- Closes the top of a handhold beside a boat's boarding ladder.
- The handhold is an upright square steel tube, 25 × 25 mm with a 2 mm wall and rounded corners, cut off square.
- People grip it with wet gloves, so nothing may stick out past the tube.
- Rain and slurry must not get in, for the tube would rust from inside.
- It carries no load beyond a knock or a hand's weight.
- It is never removed.
- 160 a year.

A lasting seal on a steel tube is a weld all round, so the cap is steel too: S355, laser cut from 3 mm sheet and painted with the tube.

It measures 23 × 23 mm, 1 mm less than the tube on every side. The weld lies on that step and stays within the tube's outline, where a full-size cap would push the bead out into the hand. Its corners are rounded by 3 mm to follow the tube's, so the step runs on evenly round them.

The cap lies on the tube's end and needs no fitting inside. At 3 mm it is thicker than the 2 mm wall, so the weld does not burn through its edge first.

The part in CadQuery (millimetres):

```python
"""Grab cap."""

import cadquery as cq

GRAB = (25, 25, 2)
SHEET = 3

t = SHEET

result = (
    cq.Workplane("XZ")
    .rect(GRAB[0] - 2, GRAB[1] - 2)
    .extrude(t / 2, both=True)
    .edges("|Y")
    .fillet(3)
)
```
